A servo motor's rotor has two rows of eight magnets, and the rows must stand 7.5 degrees apart to smooth out cogging. Design the iron that carries one row, preferably as one part for both.

- Each row is 28 mm long, and the two rows lie end to end on the shaft.
- Shaft seat: 20.03 mm. One 4 mm key serves both rows; it stands 1.5 mm above a 20 mm seat and covers at least 20 mm of each row.
- Magnets: arcs with an inside radius of 16.33 mm, spanning 38.7 degrees, glued on. They need placing round the circle without a jig.
- Peak torque: 2.4 Nm per row. Top speed: 4,500 rpm.
- The iron carries the flux between neighbouring poles.
- Number: 20,000 a year.

The skew can come from the part itself. The keyway lies 3.75 degrees off the middle of a pole; turn the second core over and its poles lie 3.75 degrees to the other side. That gives 7.5 degrees between the rows with one die and one key.

Pressed and sintered steel suits this: it carries flux, and the outline is the same along all 28 mm. Eight ribs, 1.5 mm wide and 0.8 mm high, come with it and place the magnets with 0.15 mm at each side. The outside is 32.5 mm, which leaves 0.08 mm for glue.

The bore is turned to 20 mm for a 0.03 mm press fit. Both ends have a 0.5 mm lead-in, since either may go on first. The keyway is 4.04 mm wide and clears the key's top by 0.3 mm. If the press fit gave nothing, 2.4 Nm at 10 mm would put 240 N on the key's side, about 8 MPa over 1.5 x 20 mm.

The part in CadQuery (millimetres):

```python
"""Rotor core. One row's back iron, with ribs that place the magnets; the second is turned over, which gives the skew"""

import cadquery as cq

LEAD_IN = 0.5
SHEET_T = 0.5
SHEETS = 112
CORE_L = SHEETS * SHEET_T
ROTOR_CORE = (20, 32.5)
ROTOR_KEYWAY = (4.04, 11.8)  # in the cores: width, top
ROWS = 2
ROW_L = CORE_L / ROWS
POLES = 8
ROW_SKEW = 7.5
MAGNET_RIB = (1.5, 0.8)

core = (
    cq.Workplane("XY")
    .circle(ROTOR_CORE[1] / 2)
    .circle(ROTOR_CORE[0] / 2)
    .extrude(ROW_L)
    .edges(cq.selectors.RadiusNthSelector(0))
    .chamfer(LEAD_IN)
)

# The keyway lies half the skew off a pole's middle.
ribs = (
    cq.Workplane("XY")
    .polarArray(ROTOR_CORE[1] / 2, 180 / POLES + ROW_SKEW / 2, 360, POLES)
    .rect(2 * MAGNET_RIB[1], MAGNET_RIB[0])
    .extrude(ROW_L)
)
keyway = (
    cq.Workplane("XY")
    .box(ROTOR_KEYWAY[1], ROTOR_KEYWAY[0], ROW_L, centered=(False, True, False))
    .edges("|Z")
    .fillet(0.25)
)

result = core.union(ribs).cut(keyway)
```
